Four posts hold two 1.5 mm plates 19 mm apart round the electronics of a 0.41 kg racing drone. Each post is fixed by an M2 x 6 countersunk screw through each plate, whose edge is 3 mm from the post's axis. Two of the posts also carry plastic brackets pushed over them from above, bored to suit the post; when the battery is unplugged, one bracket pulls sideways with about 50 N near mid-height. The drone flies outdoors in dry weather, and 6,000 posts are needed a year.

Two screws and a sideways pull are all this post sees, so it can be small. I turn it from 6061-T6 aluminium bar and anodise it black.

It is round, 3.5 mm in diameter, because a bracket with a plain reamed bore can then slide on and grip. That leaves 0.75 mm of wall outside the M2 thread. It is 19 mm long, which sets the gap between the plates.

Each screw reaches 6 - 1.5 = 4.5 mm into the post. The threads are 6 mm deep and the drilling 7.2 mm, so the screw never bottoms. The middle 4.6 mm stays solid, where the bracket's pull bends the post most. Taken as a beam resting on its ends, it sees 50 x 19 / 4 = 238 N mm, over 4.2 mm³ that is about 57 MPa, well below the alloy's yield. Chamfers of 0.15 mm at the ends clear the burrs and start the brackets.

CAD program (OpenSCAD, mm):

```openscad
// Standoff.

$fn = 96;

STANDOFF_L = 19;
STANDOFF_D = 3.5;
STANDOFF_THREAD = 6;
STANDOFF_DRILLED = 7.2;
M2 = 2;
M2_DRILL = 1.6;
length = STANDOFF_L;
chamfer = 0.15;
eps = 0.01;

module post() {
    r = STANDOFF_D / 2;
    rotate_extrude()
        polygon([
            [0, 0],
            [r - chamfer, 0],
            [r, chamfer],
            [r, length - chamfer],
            [r - chamfer, length],
            [0, length]
        ]);
}

// Threaded hole going up from z = 0, with its deeper tap drill
module threaded_hole() {
    translate([0, 0, -eps]) {
        cylinder(d = M2, h = STANDOFF_THREAD + eps);
        cylinder(d = M2_DRILL, h = STANDOFF_DRILLED + eps);
    }
}

difference() {
    post();
    threaded_hole();
    translate([0, 0, length])
        mirror([0, 0, 1])
            threaded_hole();
}
```
